Please design the hard inside of a prosthetic fingertip; 600 a year.

The datum is the finger's outer joint, X along the finger (mm). Two steel plates, 1.5 thick and 3 apart, come from the joint. Their tails are 5 high and end at x 18, and a shoulder on the gripping side ends at x 9.5. Two 2 mm pins, 10 long, at x 12.2 and 15.8 go through both plates, which hold them tight. In half of the fingertips the pin at x 12.2 is 12 long: both its ends must stand out of the core and touch the cap, which conducts there. The finger's first segment ends in a round of 5.9 radius about the joint. Behind the round its gripping face runs on, 5.9 from the joint's axis, with a window 6.5 wide in the middle for the plates. The core must clear the segment as the joint bends, from 13° to 105° out of the segment's line.

Over the core goes a stretched rubber cap, 1.8 thick when fitted. The finished fingertip starts at x 9.5 with 15.2 across, narrows to 14.2 after 9.5 and is 14 at the pad, 12 further on. A dome 9 high closes it. Over the first 19 it bends 28° toward the gripping side.

The cap must not pull off when a wet object drags at it. Up to 20 N presses across the tip, some 30 mm from the joint.

The load is small for plastic. About the pins, 20 N × 16 mm = 320 N mm makes 89 N on each, plus 10 N direct. Some 6.7 mm of each 2 mm pin bears in the core, so the pressure is 7 MPa. PA12 carries that easily. Powder printing forms the bent body and its two narrow slots without tooling; the core is printed on its side and the pin holes are reamed.

The body is the finished fingertip less 1.8 mm all round. The slots are 1.65 mm wide and 5.2 mm high, so the plates slide in from the joint's side and the pins lock them. At x 12.2 the core is 11.3 mm across, so a 12 mm pin stands out nearly 0.4 mm at each end.

Two features hold the cap. A round rib stands 0.7 mm proud, 10.5 mm from the cap's edge, and the stretched rubber closes behind it. A conical collar at the root grows to 13.6 mm, 2 mm wider than the core beside it, and backs the cap's edge. It starts at x 7.2, 1.3 mm clear of the first segment's round end. At the fullest bend that is not enough. Beside the window the collar's gripping edge is 4.4 mm out, and at 105° it comes to 7.2 × sin 105° − 4.4 × cos 75° = 5.8 mm from the joint's axis, where the segment's gripping face stands at 5.9: they touch. The collar must start at x 7.7, as wide as now, which leaves 0.4 mm.

The part in FreeCAD (millimetres):

```python
"""Finger core."""

import math
import FreeCAD as App
import Part
from FreeCAD import Vector

FIT = 0.1  # a side, round what is pushed into a printed pocket
STRAIGHT, BEND, REACH, ROOT, WAIST, BULB, DOME = 9.5, 28, 12, 7.6, 7.1, 7, 9  # lengths, fixed bend, radii
TIP_FROM = 9.5
TIP_WALL = 1.8
TIP_RIB = (10.5, 1, 0.7)  # along the tip, radius, height
CORE_FROM, CORE_PINS, CORE_TAIL = 7.2, (12.2, 15.8), (18, 2.5)
PLATE_T = 1.5
PLATE_GAP = 3
FRAME_HALF = PLATE_GAP / 2 + PLATE_T
SMALL_PIN = 2


def polar(r, angle):
    return Vector(r * math.cos(math.radians(angle)), r * math.sin(math.radians(angle)), 0)


def placed(shape, at):
    shape.Placement = at
    return shape


def slab(face, start, end):
    """An outline in XY, extruded between two heights."""
    return face.translated(Vector(0, 0, start)).extrude(Vector(0, 0, end - start))


def corners(*points):
    points = [Vector(x, y, 0) for x, y in points]
    return Part.Face(Part.makePolygon(points + points[:1]))


def row_at(rows, x):
    """The sizes at x, on curves that pass through the rows and never overshoot them."""
    rates = [[(v - u) / (b[0] - a[0]) for u, v in zip(a, b)] for a, b in zip(rows, rows[1:])]
    slopes = [rates[0], *([2 * p * q / (p + q) if p * q > 0 else 0 for p, q in zip(a, b)] for a, b in zip(rates, rates[1:])), rates[-1]]
    k = max([0, *(i for i, r in enumerate(rows[:-1]) if r[0] <= x)])
    h = rows[k + 1][0] - rows[k][0]
    t = (x - rows[k][0]) / h
    return [(1 + 2 * t) * (1 - t) ** 2 * a + t * (1 - t) ** 2 * h * p + t * t * (3 - 2 * t) * b + t * t * (t - 1) * h * q
            for a, b, p, q in zip(rows[k], rows[k + 1], slopes[k], slopes[k + 1])]


def steps(start, end, count):
    return [start + (end - start) * k / count for k in range(count + 1)]


def tip_section(s):
    """The plane across a fingertip's spine, which has one fixed bend, at a length s from its rim."""
    def heading(u):
        return BEND * (1 - math.cos(math.pi * min(u / (2 * STRAIGHT), 1))) / 2
    centre = Vector(TIP_FROM, 0, 0)
    for k in range(20):
        centre = centre + polar(s / 20, heading(s * (k + 0.5) / 20))
    x_dir = polar(1, heading(s) - 90) + Vector(0, 0, 0.3)
    z_dir = polar(1, heading(s))
    return App.Placement(centre, App.Rotation(x_dir, z_dir.cross(x_dir), z_dir, "ZXY"))


def tip_body(inset=0.0):
    """A fingertip along X: round sections, closed by a dome."""
    bulb_at = STRAIGHT + REACH
    girth = [(0, ROOT), (STRAIGHT, WAIST), (bulb_at - 2, BULB), (bulb_at, BULB)]
    rings = [(s, row_at(girth, s)[1] - inset) for s in steps(0, bulb_at, round(bulb_at / 3))]
    rings += [(bulb_at + polar(DOME - inset, a).y, polar(BULB - inset, a).x) for a in (20, 40, 61, 84)]
    wires = [Part.Wire(placed(Part.makeCircle(r), tip_section(s))) for s, r in rings]
    return Part.makeLoft(wires, True, False, False, 8)


def ribbed_body(inset):
    along, radius, high = TIP_RIB
    turn = App.Placement(Vector(0, 0, 0), App.Rotation(Vector(0, 0, 1), 40))
    rib = placed(Part.makeTorus(WAIST - inset + high - radius, radius), tip_section(along) * turn)
    return tip_body(inset).fuse(rib)


end, half = CORE_TAIL[0] + 2 * FIT, CORE_TAIL[1] + FIT
slit = corners((0, -half), (end, -half), (end, half), (TIP_FROM + 0.6, half), (TIP_FROM + FIT, half + 0.5), (TIP_FROM + FIT, 9), (0, 9))

# the cone stands along X, turned so that its seam falls in a slit
along_x = App.Rotation(Vector(0, 1, 0), Vector(0, 0, 1), Vector(1, 0, 0), "ZXY") * App.Rotation(Vector(0, 0, 1), 20)
cone = placed(Part.makeCone(ROOT - 2.1, ROOT - 0.8, TIP_FROM - CORE_FROM), App.Placement(Vector(CORE_FROM, 0, 0), along_x))

part = ribbed_body(TIP_WALL).fuse(cone)
for side in (-1, 1):
    part = part.cut(slab(slit, side * (PLATE_GAP / 2 - FIT / 2), side * (FRAME_HALF + FIT)))
for x in CORE_PINS:
    part = part.cut(Part.makeCylinder(SMALL_PIN / 2, 18, Vector(x, 0, -9)))

result = part
Part.show(result)
```
